The dust bin of a robot vacuum needs a lid that opens without tools and lets the bin be lifted out. From the floor under the robot's centre (x forward, y left, z up, mm): the bin's rim is at z 78.5, x -58 to 5, y -70 to 70, with 2 mm walls and a 1.5 mm foam seal to squeeze. Ledges at x -26.5, 13 wide, stand out to y ±71.2 with undersides at z 68.5. A filter 72 wide stands at the back, its front face at x -46 and its top at z 78, and must be kept upright. From x -35 forward the bin's floor is a shelf at z 58.5. The inlet in it has its middle at y -8, and a flap over the inlet swings up between x -15 and 1. A bar 67.6 x 21.1 x 2, flush with the top, will be welded on for finger and thumb. The pocket in the robot spans x -60 to 7, y ±74, up to z 82.8. With the inlet blocked, suction reaches 10,000 Pa. Yearly: 50,000.

The lid is a 2 mm ABS plate that lies 1 mm above the rim and squeezes the foam by a third. Under full suction the plate spans about 61 mm, so a strip 1 mm wide bends with 0.01 x 61² / 8 = 4.7 N·mm, or 7 MPa.

Fingers need depth, and there is hardly any above the plate. Two wells, 26 x 21.5 mm and 15 mm deep, go down into the bin, with a shallow seat between them for the bar. They lie behind the inlet, so the flap swings free. They cost about 25 ml of dust room. The bar overhangs the wells, which no straight-pull tool could mould in one piece, so it stays separate.

Below, a thin rim centres the lid, and a wedge pushes the filter's top back. Two hooks, 13 mm long, catch the ledges 11 mm below the plate. The tool forms their barbs through windows in the plate, without slides.

CAD program (CadQuery, mm):

```python
"""Bin lid."""

import math
import cadquery as cq

THIN = 2  # plate and walls
DRAFT = 0.6
HOOK_W, HOOK_L, HOOK_T, HOOK_BARB = 9, 11, 1.35, 0.7
ROLLER_Y = -8
BIN = (-58, 5, -70, 70)
BIN_TOP = 78.5
BIN_LID = BIN_TOP + 1
BIN_LEDGE = 1.2
FILTER_W = 72
FILTER_T = 9
GRIP_X = (-42, -16.5)
GRIP_HALF = 26
WELL_W = 26
WELL_DEPTH = 15
THIN_FOAM_GAP = 1


def lean(height):
    """How far the draft moves a wall over this height."""
    return height * math.tan(math.radians(DRAFT))


def block(x0, x1, y0, y1, z0, z1, r=0, draft=0):
    """Extrudes a rounded rectangle from z0 to z1; it narrows on the way by the draft."""
    outline = cq.Sketch().rect(x1 - x0, y1 - y0)
    if r:
        outline = outline.vertices().fillet(r)
    plane = cq.Plane(origin=((x0 + x1) / 2, (y0 + y1) / 2, z0), xDir=(1, 0, 0), normal=(0, 0, z1 - z0))
    return cq.Workplane(plane).placeSketch(outline).extrude(abs(z1 - z0), taper=draft)


def grip_block(near, far, z0, z1, grow=0, draft=0):
    """Across the lid, counted from the middle of the inlet."""
    return block(
        GRIP_X[0] + THIN - grow, GRIP_X[1] - THIN + grow,
        ROLLER_Y + near - grow, ROLLER_Y + far + grow,
        z0, z1, 2 + grow, draft,
    )


x0, x1, y0, y1 = BIN
behind, reach = x0 + THIN + THIN_FOAM_GAP + FILTER_T, GRIP_HALF + WELL_W
wells = ((-reach, -GRIP_HALF), (GRIP_HALF, reach))

lid = block(x0 - 1, x1 + 1, y0 - 2.8, y1 + 2.8, BIN_LID, BIN_LID + THIN, 4)

# locates it
rim = block(behind + 1, x1 - 2.3, y0 + 2.3, y1 - 2.3, BIN_LID, BIN_LID - 3.2, 2.7).cut(
    block(behind + 2.3, x1 - 3.6, y0 + 3.6, y1 - 3.6, BIN_LID, BIN_LID - 3.2, 1.4)
)
lid = lid.union(rim)

# presses the filter's top
wedge = (
    cq.Workplane("XZ")
    .polyline([
        (behind + 0.02, BIN_LID),
        (behind + 0.02, BIN_LID - 1.8),
        (behind + 1.3, BIN_LID - 3.1),
        (behind + 1.3, BIN_LID),
    ])
    .close()
    .extrude(FILTER_W / 2, both=True)
)
lid = lid.union(wedge)

# grip: two wells with a bridge between them
for near, far in wells:
    lid = lid.union(grip_block(near, far, BIN_LID, BIN_LID - WELL_DEPTH - THIN, THIN, DRAFT))
lid = lid.union(grip_block(-GRIP_HALF, GRIP_HALF, BIN_LID, BIN_LID - THIN, THIN - 0.2))
for near, far in wells:
    lid = lid.cut(grip_block(near, far, BIN_LID, BIN_LID - WELL_DEPTH, draft=DRAFT))
lid = lid.cut(grip_block(-reach, reach, BIN_LID, BIN_LID + THIN))

# snap hooks that hang from the plate and catch under the bin's ledges
middle, foot = (x0 + x1) / 2, y1 + BIN_LEDGE
catch = BIN_LID - HOOK_L
hook = (
    cq.Workplane("YZ", origin=(middle, foot, 0))
    .polyline([
        (-HOOK_BARB, BIN_LID),
        (HOOK_T, BIN_LID),
        (HOOK_T - 0.2, catch - 2),
        (0.3, catch - 2),
        (-HOOK_BARB, catch - 0.4),
    ])
    .close()
    .extrude(HOOK_W, both=True)
    .intersect(block(middle - HOOK_W / 2, middle + HOOK_W / 2, foot - 3, foot + 3, BIN_LID, catch - 2, draft=DRAFT))
)

# lets the mould's steel reach a hook's barb through the plate
window = block(
    middle - HOOK_W / 2 - 0.3, middle + HOOK_W / 2 + 0.3,
    foot - HOOK_BARB - 0.9, foot + 0.05 + lean(HOOK_L + THIN),
    BIN_LID + THIN, catch, draft=DRAFT,
)
lid = lid.union(hook).union(hook.mirror("XZ"))
lid = lid.cut(window).cut(window.mirror("XZ"))

result = lid
```
